We need a hand-turned cap that clamps a bent hose connection onto the threaded glass port of a vacuum adapter. One per adapter makes 3,000 a year.

Measure from the port's flat end, outward positive. The port has a GL 14 thread, 13.8 mm across with 2.5 mm pitch, from 0 back to -10, and 12 mm plain tube behind it. The connection's flange, 11.8 mm across, lies from 1.2 to 3.2 mm. Behind it comes an 8 mm stem with a 0.6 mm root radius, then a 45° bend of 15 mm radius and barbs 8.5 mm across. The cap has to slip on from the barbed end.

A silicone ring, 11 mm outside and 1.5 mm thick when free, is squeezed between port and flange. The cap must shut it in from outside, clear of the thread. Clamping takes about 80 N, at 0.25 N m; hands may reach 0.8 N m. Steam cleaning is at 121 °C.

A threaded part that is clamped by hand and steamed needs stiffness when warm, so I choose PBT-GF30, injection moulded with a core that unscrews.

That core sets the inside: mouth, thread, pocket and hole each narrow in turn. The thread is GL 14 and overlaps the neck by 8.75 mm, 3.5 turns. It runs out at a step 0.5 mm beyond the port's end. There a smooth pocket begins, 12.2 mm across and 2.7 mm deep, which centres the flange with 0.15 to 0.2 mm a side and encloses the ring from the step to the flange.

The shoulder is 2 mm thick with a 9.5 mm hole. This clears the 8.5 mm barbs yet bears on the flange over a ring about 0.9 mm wide. The hole's chamfered outer edge lets the cap tilt round the bend.

Outside, 26 ribs on 18.8 mm give grip. They run along the pull with 1° of draft, from a plain 19.6 mm rim at the mouth.

The part in CadQuery (millimetres):

```python
"""Screw cap. Its mouth is at z = 0 and z runs outward; the port's flat end lies at z = 11.8 when the cap is tight."""

from math import atan2, cos, hypot, pi, radians, sin, sqrt, tan
import cadquery as cq

ARM_END = 40.5  # the port's flat end; this and the names in _X count outward from the axis of the adapter's body
GL_D, GL_PITCH = 14, 2.5
GL_TURNS = 3.5
CAP_D, CAP_LENGTH, CAP_EDGE = 18.8, 17, 0.4
CAP_DRAFT = 1
RIM_D, RIM_WIDTH = 19.6, 2
RIBS, RIB_D, RIB_ROOT = 26, 2.2, 0.3
CAP_HOLE, CAP_TOP, CAP_MOUTH = 9.5, 2, 15
HOLE_CHAMFER, HOLE_LAND = 0.6, 1  # the chamfer lets the cap tilt round the stem's bend
POCKET_D = 12.2  # a smooth pocket for flange and gasket; it is narrower than the thread's crests, so that the core unscrews
POCKET_GAP = 0.5  # from the port's flat end to the step where the thread runs out and the pocket begins
FLANGE_T = 2
GASKET_T = 1.5
SQUEEZE = 0.3
CAP_THREAD_X = ARM_END - GL_TURNS * GL_PITCH
FLANGE_X = ARM_END + GASKET_T - SQUEEZE
CAP_X = FLANGE_X + FLANGE_T + CAP_TOP - CAP_LENGTH
POCKET_Z = ARM_END + POCKET_GAP - CAP_X
CORNER_R = 0.3  # inner corners of the thread's end and of the shoulder


def grip_outline(z, r):
    """Outline of the ribbed grip at height z: round ribs that reach radius r, with rounded roots between them."""
    half, rib = pi / RIBS, RIB_D / 2
    centre = r - rib
    cx, cy = centre * cos(half), centre * sin(half)
    root = cx + sqrt((rib + RIB_ROOT) ** 2 - cy ** 2)  # centre of the root's arc
    share = rib / (rib + RIB_ROOT)
    tx, ty = cx + (root - cx) * share, cy * (1 - share)  # where rib and root meet
    meet, turn = hypot(tx, ty), atan2(ty, tx)

    def at(radius, angle):
        return (radius * cos(angle), radius * sin(angle))

    outline = cq.Workplane("XY", origin=(0, 0, z)).moveTo(*at(meet, -turn))
    for i in range(RIBS):
        a = 2 * half * i
        outline = (
            outline
            .threePointArc(at(root - RIB_ROOT, a), at(meet, a + turn))
            .threePointArc(at(r, a + half), at(meet, a + 2 * half - turn))
        )
    return outline.close().val()


def cap_bore():
    """Inside of the cap: plain mouth, GL 14 thread, pocket, shoulder and chamfered hole; each is narrower than the one before."""
    draft = radians(CAP_DRAFT)
    r, pocket, hole, slope = GL_D / 2, POCKET_D / 2, CAP_HOLE / 2, tan(draft)
    plain, shoulder = CAP_THREAD_X - CAP_X, CAP_LENGTH - CAP_TOP
    end = pocket - slope * (shoulder - POCKET_Z)
    setback = CORNER_R * tan((pi / 2 - draft) / 2)
    return (
        cq.Workplane("XZ")
        .moveTo(0, 0)
        .lineTo(CAP_MOUTH / 2, 0)
        .lineTo(r + 0.3, plain - 0.3)
        .lineTo(r, plain)
        .lineTo(r, POCKET_Z - CORNER_R)
        .tangentArcPoint((r - CORNER_R, POCKET_Z), relative=False)
        .lineTo(pocket, POCKET_Z)
        .lineTo(end + setback * sin(draft), shoulder - setback * cos(draft))
        .tangentArcPoint((end - setback, shoulder), relative=False)
        .lineTo(hole + slope * HOLE_LAND, shoulder)
        .lineTo(hole, shoulder + HOLE_LAND)
        .lineTo(hole + HOLE_CHAMFER, CAP_LENGTH)
        .lineTo(0, CAP_LENGTH)
        .close()
        .revolve(360, (0, 0, 0), (0, 1, 0))
    )


low = CAP_D / 2
top = low - tan(radians(CAP_DRAFT)) * (CAP_LENGTH - RIM_WIDTH)

# ribbed grip, with its outer edge broken
grip = cq.Workplane(obj=cq.Solid.makeLoft(
    [grip_outline(RIM_WIDTH, low), grip_outline(CAP_LENGTH, top)], True
))
edge = (
    cq.Workplane("XZ")
    .polyline([
        (top - CAP_EDGE, CAP_LENGTH),
        (top + CAP_EDGE, CAP_LENGTH),
        (top + CAP_EDGE, CAP_LENGTH - 2 * CAP_EDGE),
    ])
    .close()
    .revolve(360, (0, 0, 0), (0, 1, 0))
)

# plain rim at the mouth
rim = cq.Workplane("XY").circle(RIM_D / 2).extrude(RIM_WIDTH, taper=CAP_DRAFT)

result = grip.cut(edge).union(rim).cut(cap_bore())
```
